This shaft carries a robot's forearm and turns it about its own length, ±200° at 415°/s. Positions run backward from the forearm's joint face.

- Forearm: 64 mm bore, entered by up to 6 mm; eight M8 screws on an 80 mm circle; a 4 mm dowel 40 mm off the axis.
- Lip seals: 100 × 120 × 12 at 2.5 to 14.5 mm; 40 × 52 × 7 at 170.5 to 177.5 mm. Oil between them.
- Two angular bearings 80 × 110 × 16, at 20 to 36 and 76 to 92 mm.
- Ring gear: 40 mm bore, 10 mm long, bearing at 92 mm, where it also clamps the bearings; eight M6 screws on a 58 mm circle. Behind it a pinion comes within 30 mm of the axis.
- A 17 mm cable bundle passes through.
- Torque 150 N m. Bending 1,000 N m in service, and up to 8,000 N m once, in a crash.
- 1,000 a year.

Seal tracks, bearing seats and a hollow middle on one axis call for a turned part. C45 can be hardened and ground where the lips and bearings run.

The front is a 100 mm head with a 63.95 mm pilot 5 mm long. Its M8 threads are 13 mm deep: the drill must stop before 20 mm, where the head ends and the 80.02 mm journal begins. A reamed hole between two threads takes the dowel. The journal runs to 92 mm. From there a 40 mm tail centres the ring gear, clears the pinion by almost 10 mm and runs on through the rear seal.

The bore is 32 mm at the back, which leaves metal round the M6 threads. From 68 mm forward it opens to 56 mm and saves about 1 kg. The weakest section is then 80 over 56 mm, with a modulus of 38,200 mm³. That bears 26 MPa in service and 210 MPa in the crash, below C45's yield. The bearings must be inspected after one.

The model, in build123d:

```python
"""J4 spindle. The forearm's joint face lies on z = 0, and the brief's positions run toward -z."""

import math
from collections import namedtuple
from build123d import *

PITCH = {3: 0.5, 4: 0.7, 5: 0.8, 6: 1, 8: 1.25, 10: 1.5, 12: 1.75, 16: 1.5, 20: 1.5, 36: 1.5}
TAP_DRILL = {3: 2.5, 4: 3.3, 5: 4.2, 6: 5, 8: 6.8, 10: 8.5, 12: 10.2, 16: 14.5, 20: 18.5}
DRILL_POINT = math.tan(math.radians(20)) / 2  # length of a 140 degree point, in diameters
PRESS = 0.02
Holes = namedtuple("Holes", "seat points d depth kind")  # kind: "drill", "ream", "tap" (blind), "tap through", "spot" (ends in the drill's point) or "flat"


def on_z(z, x=0, y=0, way=1):
    """A seat that looks along Z; its points are (x, y) if it looks up, (x, -y) if down."""
    return Plane((x, y, z), (1, 0, 0), (0, 0, way)).location


def up(height):
    return Pos(0, 0, height)


def polar(radius, angle, x=0, y=0):
    return x + radius * math.cos(math.radians(angle)), y + radius * math.sin(math.radians(angle))


def circle_of(count, diameter, start=0):
    return [polar(diameter / 2, start + 360 * k / count) for k in range(count)]


def spots(holes, height=0):
    return [holes.seat * Pos(x, y, height) for x, y in holes.points]


def groove(gland, seat):
    pad(disc(gland.outer) - disc(gland.inner), seat, -gland.width, 0, Mode.SUBTRACT)


def polygon(*points):
    return Face(Wire.make_polygon([(x, y, 0) for x, y in points]))


def disc(diameter, x=0, y=0):
    return Face(Wire.make_circle(diameter / 2, Plane((x, y, 0))))


def lay(sketch, axis, at):
    """A sketch laid square to an axis: (y, z) across X, (x, z) across Y, (x, y) across Z, or over a seat."""
    if isinstance(axis, Location):
        return axis * up(at) * sketch
    return {"X": Plane.YZ.offset(at), "Y": Plane.XZ.offset(-at), "Z": Plane.XY.offset(at)}[axis] * sketch


def pad(sketch, axis, start, end, mode=Mode.ADD):
    """Extrudes a sketch from start to end along an axis."""
    way = Plane(axis).z_dir if isinstance(axis, Location) else Vector(*(float(axis == a) for a in "XYZ"))
    return extrude(lay(sketch, axis, min(start, end)), abs(end - start), dir=way, mode=mode)


def spin(profile, seat=Location(), mode=Mode.ADD):
    """Revolves a closed profile of (diameter, z) about a seat's axis."""
    return revolve(seat * (Plane.XZ * polygon(*((d / 2, z) for d, z in profile))), Axis(seat.position, Plane(seat).z_dir), mode=mode)


def rod(*profile):
    """Closes an outer profile along the axis."""
    return [(0, profile[0][1]), *profile, (0, profile[-1][1])]


def reaming_drill(d):
    return round(d - (0.2 if d < 13 else 0.5), 1)


def drill(*patterns):
    for holes in patterns:
        d, depth = holes.d, holes.depth
        profile = rod((d, 0), (d, -depth))
        if holes.kind == "tap":
            core, floor = TAP_DRILL[d], depth + 2 * PITCH[d]
            profile[-1:] = [(core, -depth), (core, -floor), (0, -floor - core * DRILL_POINT)]
        if holes.kind == "spot":
            profile[-1] = (0, -depth - 0.3 * d)
        if holes.kind == "ream":
            core = reaming_drill(d)
            profile[-1:] = [(core, -depth), (core, -depth - 1), (0, -depth - 1 - core * DRILL_POINT)]
        tool = spin(profile, mode=Mode.PRIVATE)
        add([spot * tool for spot in spots(holes)], mode=Mode.SUBTRACT)


DOWEL_TIGHT = -0.02
SPINDLE_RING_BOLTS = circle_of(8, 58, 22.5)


def turned(profile, *patterns, grooves=()):
    """grooves: each an O-ring's gland, and the z of its upper wall."""
    with BuildPart() as piece:
        spin(profile)
        for gland, z in grooves:
            groove(gland, up(z))
        drill(*patterns)
    return piece.part


J4_BEARING = (80, 110, 16)
J4_SEAL = (100, 120, 12)
J4_TAIL_SEAL = (40, 52, 7)
ROOT_PILOT = 64
J4_JOURNAL, J4_PILOT = J4_BEARING[0] + PRESS, ROOT_PILOT - 0.05
SPINDLE_PROFILE = [(59, 5), (ROOT_PILOT - 1, 5), (J4_PILOT, 4.5), (J4_PILOT, 0), (99, 0), (J4_SEAL[0], -0.5), (J4_SEAL[0], -17), (97, -19), (88, -19), (88, -20), (J4_JOURNAL, -20), (J4_JOURNAL, -91),
                   (79, -92), (J4_TAIL_SEAL[0], -92), (J4_TAIL_SEAL[0], -181), (38.5, -183), (35, -183), (32, -181), (32, -75), (56, -68), (56, 3.5)]
SPINDLE_THREADS = (Holes(Location(), circle_of(8, 80, 22.5), 8, 13, "tap"), Holes(on_z(-92, way=-1), SPINDLE_RING_BOLTS, 6, 12, "tap"))
SPINDLE_DOWEL = Holes(Location(), [(0, 40)], 4 + DOWEL_TIGHT, 5.5, "ream")  # clocks the forearm

result = turned(SPINDLE_PROFILE, *SPINDLE_THREADS, SPINDLE_DOWEL)
```
